A drone's folding arm must click at both ends of its swing and stay there. Please design the spring.

From the hinge axis: the arm's eye has a rim of 4.8 mm radius with two notches, 0.65 mm deep. Their flanks stand at right angles to each other, 2.1 mm apart at the rim and 1 mm apart at the flat floor. Each notch lies 2° past the arm's stop. The spring's nose should rest 0.37 mm inside the rim, on a notch's edge, so that it keeps pushing the arm against its stop. Two plastic posts stand beside the eye. Each has an upright slot 0.8 mm wide, whose near-body face is 6.3 mm from the axis. Small ribs pinch whatever lies in the slots on two lines, 8 mm either side of the axis. End to end the slots give 19.2 mm. They are 4 mm deep, and a lid lies 6.2 mm above their floor.

The arm should let go at 0.05 to 0.1 N m; flight asks 0.02. It is folded thousands of times, sometimes in damp air. There are four per drone, 400,000 a year.

A flat leaf held at both ends fits the narrow slots, with its middle bent into a right-angled nose to suit the notch. It measures 0.25 x 19 x 6 mm.

On a 16 mm span its stiffness is about 16 N/mm. The nose is formed 0.55 mm further out than it sits, which gives 9 N at rest. The arm resists most as it leaves its stop. The notch's edge then touches the nose 0.87 mm off its middle, where its outer radius of 1.45 mm slopes at 37°: 8.8 N × (4.72 × tan 37° + 0.87) mm = 0.04 N m before friction, twice what flight asks. A friction of 0.3, steel on plastic, adds 17° to the slope: 8.8 × (4.72 × tan 54° + 0.87) = 0.065 N m, within the 0.05 to 0.1 asked. Grease could take it below 0.05, so the rim stays dry.

Riding out of the notch adds 0.37 mm, which makes 0.92 mm in all. The strain is then 6 × 0.25 × 0.92 / 16² = 0.5 %, which hard-rolled 301 stands again and again. It does not rust in damp air either.

The strip is as wide as the part, so it is only cut to length and bent. All bends lie across the grain, with a 1.2 mm inside radius, to keep them from cracking. Both ends are alike, so the leaf cannot go in upside down.

CAD program (CadQuery, mm):

```python
"""Arm detent. A leaf spring, held at both ends; its back lies on x = 0, the slots' near-body face, and z = 0 is their floor. The hinge axis stands at x = 6.3, y = 0. The leaf is drawn as it sits; free, its nose stands 0.55 further out."""

import math
import cadquery as cq

FLANGE_R = 4.8
ARMS = {"front": dict(pivot=(23.4, -22, 33.3))}
DETENT_LEAF = (0.25, 19, 6.0)
DETENT_BEND = 1.2
DETENT_SEAT = 0.37
DETENT_X = 17.5
DETENT_SLOT = 0.8


def detent_nose():
    """Half the width of the leaf's right-angled nose, from corner to corner of its middle line."""
    thick = DETENT_LEAF[0]
    tip = ARMS["front"]["pivot"][0] - FLANGE_R + DETENT_SEAT - (DETENT_X - DETENT_SLOT / 2)
    return tip - thick + (DETENT_BEND + thick / 2) * (math.sqrt(2) - 1)


(thick, length, high), nose = DETENT_LEAF, detent_nose()
miter = thick / 2 * (math.sqrt(2) - 1)
peak = thick / math.sqrt(2)

# sharp corners on the inside and the outside of the three bends
inside = [(thick, -nose - miter), (thick / 2 + nose - peak, 0), (thick, nose + miter)]
outside = [(0, -nose + miter), (thick / 2 + nose + peak, 0), (0, nose - miter)]


def at(corners):
    """Picks the edges that stand on the given corners."""
    return lambda e: any(math.dist((e.Center().x, e.Center().y), c) < 1e-4 for c in corners)


result = (
    cq.Workplane("XY")
    .polyline([
        (0, -length / 2), outside[0], inside[1], outside[2], (0, length / 2),
        (thick, length / 2), inside[2], outside[1], inside[0], (thick, -length / 2),
    ])
    .close()
    .extrude(high)
    .edges("|Z").filter(at(inside)).fillet(DETENT_BEND)
    .edges("|Z").filter(at(outside)).fillet(DETENT_BEND + thick)
)
```
